Under the tail of a cleaning robot hangs a shallow water tank that wets a mop cloth. Design its lower half. Datum: floor below the robot's centre, x rearward.

A flat lid closes it at z 11.4, for good and watertight. The lid has the filler, and its hooks and latch need the tank to stay behind x 45 and within a 121.5 mm radius of the datum. Underneath, the cloth hangs from four tape pads whose upper faces are at z 3. The pads are 20 mm along x by 40 mm, centred at (68, 0), (68, ±66) and (104, 0). Two felt wicks, 5 mm thick and 5 mm long, carry water down to the cloth.

It must hold 60 ml and give up nearly all of it. The robot drags it forwards over edges 8 mm high. The lid mustn't sag under a thumb. 100,000 a year.

Only 8.4 mm of height is left between pads and lid, so the tank takes the area instead: a D shape of 120 mm radius with its straight front at x 48. With 1.4 mm walls it holds about 67 ml.

The front's lower edge is cut back as a 35° ramp, from z 3 up to z 9.3. An 8 mm edge therefore meets a slope, and the tank rides up.

I injection mould it in ABS, which welds well to a lid of the same plastic. A ridge 0.7 mm wide and 0.35 mm high runs round the rim and melts in the ultrasonic weld. That seals it without a gasket.

The wicks stand at (66, ±33), in the gaps between the tape pads. Their 4.7 mm holes squeeze the felt. Short collars hold them upright, and 2 mm slots through the collars let the last water in at floor level. Four ribs rise to the rim and prop the lid.

The model, in build123d:

```python
"""Tank."""

import math
from build123d import *

DRAFT = 1
RIB_DRAFT = 0.6
RADIUS = 151.5
CLOTH_T = 2.5
CLOTH_SQUEEZE = 0.5
TAPE_T = 1
TANK_X = 48
TANK_R = 120
TANK_TOP = 11.4
TANK_WALL = 1.4
TAPE_Z = CLOTH_T - CLOTH_SQUEEZE
TANK_Z = TAPE_Z + TAPE_T
TANK_RAMP, TANK_RAMP_ANGLE, DIRECTOR_W, DIRECTOR_H = 9, 35, 0.7, 0.35
WICKS = [(66, 33), (66, -33)]
WICK_D = 5
SIDES = (-1, 1)  # left, right
CUT, COMMON = Mode.SUBTRACT, Mode.INTERSECT


def slope(angle):
    return math.tan(math.radians(angle))


def both(points):
    return [(x, side * y) for x, y in points for side in SIDES]


def rect(x0, x1, y0, y1, corner=0):
    return outline([(x0, y0), (x1, y0), (x1, y1), (x0, y1)], corner)


def oblong(length, width, corner=0, at=(0, 0)):
    return rect(at[0] - length / 2, at[0] + length / 2, at[1] - width / 2, at[1] + width / 2, corner)


def outline(points, corner=0, grow=0):
    area = sum(x0 * y1 - x1 * y0 for (x0, y0), (x1, y1) in zip(points, points[1:] + points[:1]))
    with BuildSketch() as sketch:
        Polygon(*(points if area > 0 else points[::-1]), align=None)
        if corner:
            fillet(sketch.vertices(), corner)
        if grow:
            offset(amount=grow)
    return sketch.sketch


def prism(sketch, z0, z1, draft=DRAFT):
    """The sketch at z0, extruded to z1 and narrowing that way by the draft."""
    with BuildPart() as feature:
        extrude([face if face.normal_at().Z > 0 else -face for face in sketch.faces()], abs(z1 - z0), taper=draft)
        if z1 < z0:
            mirror(about=Plane.XY, mode=Mode.REPLACE)
    return Pos(0, 0, z0) * feature.part


def along_y(sketch, y0, y1, draft=0):
    """A sketch in x and z, extruded along y."""
    return Plane.XZ * prism(sketch, -y0, -y1, draft)


def turned(profile, at=(0, 0)):
    """A profile of radii and heights, revolved about an upright axis."""
    with BuildPart() as feature:
        with BuildSketch(Plane.XZ):
            Polygon(*profile, align=None)
        revolve(axis=Axis.Z)
    return Pos(*at) * feature.part


def posts(points, diameter, z0, z1, draft=RIB_DRAFT, lead=0):
    """Bosses or core pins from z0 to z1, with a lead-in chamfer at z1."""
    way, tip = math.copysign(1, z1 - z0), diameter / 2 - abs(z1 - z0) * slope(draft)
    end = [(tip + lead * slope(draft), z1 - way * lead), (tip - lead, z1)] if lead else [(tip, z1)]
    post = turned([(0, z0), (diameter / 2, z0), *end, (0, z1)])
    return [Pos(*point) * post for point in points]


def tank_plan(grow=0, front=TANK_X):
    with BuildSketch() as plan:
        Circle(TANK_R + grow)
        add(rect(front - grow, RADIUS, -RADIUS, RADIUS), mode=COMMON)
        fillet(plan.vertices().filter_by(lambda v: abs(v.Y) > 1), 8 + min(grow, 2))
    return plan.sketch


def tank_body(inset):
    """The tank's outside, or a face so far inside it. Its front is a ramp, which rides up on edges in the floor."""
    floor, rise = TANK_Z + inset, slope(TANK_RAMP_ANGLE)
    toe = TANK_X + TANK_RAMP + inset * slope(TANK_RAMP_ANGLE / 2)
    ramp = along_y(outline([(toe + 1 / rise, floor - 1), (toe - 20, floor + 20 * rise), (toe - 20, floor - 1)]), -RADIUS, RADIUS)
    return prism(tank_plan(-inset), TANK_TOP, floor, 2) - ramp


floor = TANK_Z + TANK_WALL
with BuildPart() as tank:
    add(tank_body(0))
    add(tank_body(TANK_WALL), mode=CUT)
    # Energy director round the rim, which melts into the lid in the ultrasonic weld
    add(prism(tank_plan((DIRECTOR_W - TANK_WALL) / 2), TANK_TOP, TANK_TOP + DIRECTOR_H, 35) - prism(tank_plan(-(DIRECTOR_W + TANK_WALL) / 2), TANK_TOP, TANK_TOP + DIRECTOR_H, -35))
    add(posts(WICKS, WICK_D + 2.6, floor, floor + 1.6) + [prism(oblong(22, 1.4, at=at), floor, TANK_TOP, RIB_DRAFT) for at in both([(80, 22), (75, 68)])])
    add(posts(WICKS, WICK_D - 0.3, TANK_Z, floor + 1.6) + [prism(oblong(WICK_D + 4, 2, at=at), floor + 1.6, floor) for at in WICKS], mode=CUT)  # slotted, so that the tank runs dry

result = tank.part
```
